The head of a promotional robot is a monitor in a plastic case. Its back wall, 4 mm thick, is too soft to hold the head up, so this part lies inside against it and takes the screws.

Datum: the middle of the case's back, x sideways, y up.
- Pocket: x ±193, y -96 to 108, and up to 118 within x ±55.
- M4 screws from outside: tilt brackets at x ±37.5, y 29.5 and 104.5; ear supports at x ±141.7 and ±159.7, y 89; a cover at x ±60, y 80.
- Openings: a 25 mm lead hole at (0, 98); a 22.3 mm stop button at (130, 52).
- A display board on four M3 posts, at 80 × 46 round (-105, 22).
- The tilt joint slips at 10 Nm, all of which passes through the bracket screws.
- The head should be light. Five a year.

No hand or nut fits behind the screws once the case is closed, so the plate itself has to be the nut. In 4 mm 5052 an M4 thread gets nearly six turns. The slipping joint loads the bracket screws with 10 Nm over 75 mm, or 67 N each, which is little for them.

The outline follows the screws. A field 350 mm wide, from y = -15 to 106, takes in the ear supports and the display board. A tab 100 mm wide rises to 117 into the pocket's bay, because the upper bracket screws at 104.5 would otherwise sit on the plate's edge.

It is laser-cut, then drilled and tapped. Holes of 4.2 mm take pressed-in standoffs for the board. Four windows, where no screw sits, take out 0.13 kg, more than a quarter of the plate. The lead hole and the button's hole match those in the case, so grommet and button clamp both layers.

The model, in build123d:

```python
"""Back plate. x and y are the brief's; z = 0 is the face against the case's wall, 4 mm in from the datum, and z points to the screen."""

from build123d import *

POST_D = {3: 4.2, 5: 7.1}  # self-clinching standoffs
FUR = 0.3
EAR_Y = 168
EAR_FLOOR = 8
POCKET_HIGH = 108
BAY_W, BAY_HIGH = 110, 118  # the pocket's bay for the brackets' upper screws
HEAD_STOP_AT = (130, 52)
COWL_SCREWS = [(-60, 80), (60, 80)]
PIVOT_UP = 52
STOP_RADIUS = 30
VESA, VESA_UP = 75, PIVOT_UP + STOP_RADIUS / 2  # VESA 75, four M4
LEAD_HOLE, LEAD_UP = 25, 98  # lets an HDMI plug through
STAY_UP = 89
STAY_HOLES = (16, 34)
STAY_Y = EAR_Y + EAR_FLOOR - FUR  # the stay's outer face
BACK_PLATE_LOW, BACK_PLATE = -15, [(350, POCKET_HIGH - 2), (BAY_W - 10, BAY_HIGH - 1)]  # width and top of the plate and of its tab
BACK_WINDOWS = [((0, 35), (50, 76)), ((-105, 22), (60, 60)), ((-100, 78), (56, 32)), ((110, 12), (100, 30))]
DISPLAY_AT = (-105, 22)
DISPLAY_HOLES = (80, 46)
CARRIER_T = 4
PANEL_HOLE = 22.3


def holes(places, d):
    with Locations(*places):
        Circle(d / 2, mode=Mode.SUBTRACT)


def grid(a, b, x=0, y=0):
    return [(x + i * a / 2, y + j * b / 2) for i in (-1, 1) for j in (-1, 1)]


VESA_HOLES = grid(VESA, VESA, y=VESA_UP)
STAY_SCREWS = [(way * (STAY_Y - along), STAY_UP) for way in (-1, 1) for along in STAY_HOLES]
DISPLAY_POSTS = grid(*DISPLAY_HOLES, *DISPLAY_AT)

with BuildPart() as plate:
    with BuildSketch():
        for width, top in BACK_PLATE:
            with Locations((0, (BACK_PLATE_LOW + top) / 2)):
                RectangleRounded(width, top - BACK_PLATE_LOW, 8)
        for middle, size in BACK_WINDOWS:
            with Locations(middle):
                RectangleRounded(*size, 6, mode=Mode.SUBTRACT)
        holes(VESA_HOLES + STAY_SCREWS + COWL_SCREWS, 4)
        holes(DISPLAY_POSTS, POST_D[3])
        holes([(0, LEAD_UP)], LEAD_HOLE)
        holes([HEAD_STOP_AT], PANEL_HOLE)
    extrude(amount=CARRIER_T)

result = plate.part
```
